An oval aluminium tube, 336 mm wide and 88 mm high with half-round ends, covers the moving yoke of a robot's balancer, and its open rear end must be closed. Four M10 cap screws come from behind, 143 mm to each side of the tube's centre and 24 mm above and below it, pass through ports in the tube and clamp lid and tube to the block in front. The yoke stops 3 mm short of the tube's end and never touches the lid, which sees splashes, dust and the occasional knock from a fitter; the demand is 150 a year.

Only 3 mm is free inside the tube, so the lid stays flat and has no inner rim. The four screws locate it well enough.

I make it 346 × 98 mm, the tube's own oval with 5 mm added all round. The overhang hides the saw cut and covers the play of the 11 mm holes, so the tube's edge never shows.

The sheet is 5052-H32, 4 mm thick. The screws press it straight onto the ports behind it, so it doesn't bend when they are tightened. It weighs about 0.34 kg, and being aluminium like the tube, it forms no corroding pair with it in the wet. Laser cutting makes outline and holes in one go. Both rims are chamfered by 0.5 mm, since the overhang is just where a hand takes hold, and the lid is painted.

The model, in build123d:

```python
"""Guard lid."""

from build123d import *

Z = Vector(0, 0, 1)


def corners(u, v, about=(0, 0)):
    return [(about[0] + a * u, about[1] + b * v) for a, b in ((1, 1), (-1, 1), (-1, -1), (1, -1))]


edge_break = 0.5
clear_of = {3: 3.4, 4: 4.5, 5: 5.5, 6: 6.6, 8: 9, 10: 11, 12: 13.5, 16: 17.5, 20: 22}
guard_spots = corners(143, 24)
guard_lid, guard_lid_t, guard_m = (346, 98), 4, 10


def section_at(way, level):
    """The sketch plane across an axis: (y, z) across X, (x, z) across Y, (x, y) across Z."""
    return Plane.YZ.offset(level) if way.X else Plane.XZ.offset(-level) if way.Y else Plane.XY.offset(level)


def prism(outline, way, start, end, radius=0, mode=Mode.ADD):
    """Extrudes a polygon, or a sketch, along an axis."""
    with BuildSketch(section_at(way, start)) as sketch:
        if isinstance(outline, list):
            with BuildLine():
                Polyline(*outline, close=True)
            make_face()
        else:
            add(outline)
        if radius:
            fillet(sketch.vertices(), radius)
    extrude(sketch.sketch, amount=end - start, dir=way, mode=mode)


def drum(centre, d, way, start, end, mode=Mode.ADD):
    with BuildSketch(section_at(way, start)) as sketch:
        with Locations(*(centre if isinstance(centre, list) else [centre])):
            Circle(d / 2)
    extrude(sketch.sketch, amount=end - start, dir=way, mode=mode)


def oval(size, about=(0, 0)):
    with BuildSketch(mode=Mode.PRIVATE) as sketch:
        with Locations(about):
            SlotOverall(max(size), min(size), rotation=90 * (size[1] > size[0]))
    return sketch.sketch


def outer_rim(part, way, level):
    """The outline of the face that lies at this level across an axis."""
    return part.faces().filter_by(Axis((0, 0, 0), way)).filter_by(lambda face: abs(face.center().dot(way) - level) < 0.01).sort_by(SortBy.AREA)[-1].outer_wire()


def break_edges(builder, *faces):
    """Chamfers the outlines of faces, each given by its axis and level."""
    chamfer([edge for face in faces for edge in outer_rim(builder.part, *face).edges()], edge_break)


with BuildPart() as lid:
    prism(oval(guard_lid), Z, 0, guard_lid_t)
    break_edges(lid, (Z, 0), (Z, guard_lid_t))
    drum(guard_spots, clear_of[guard_m], Z, 0, guard_lid_t, Mode.SUBTRACT)

result = lid.part
```
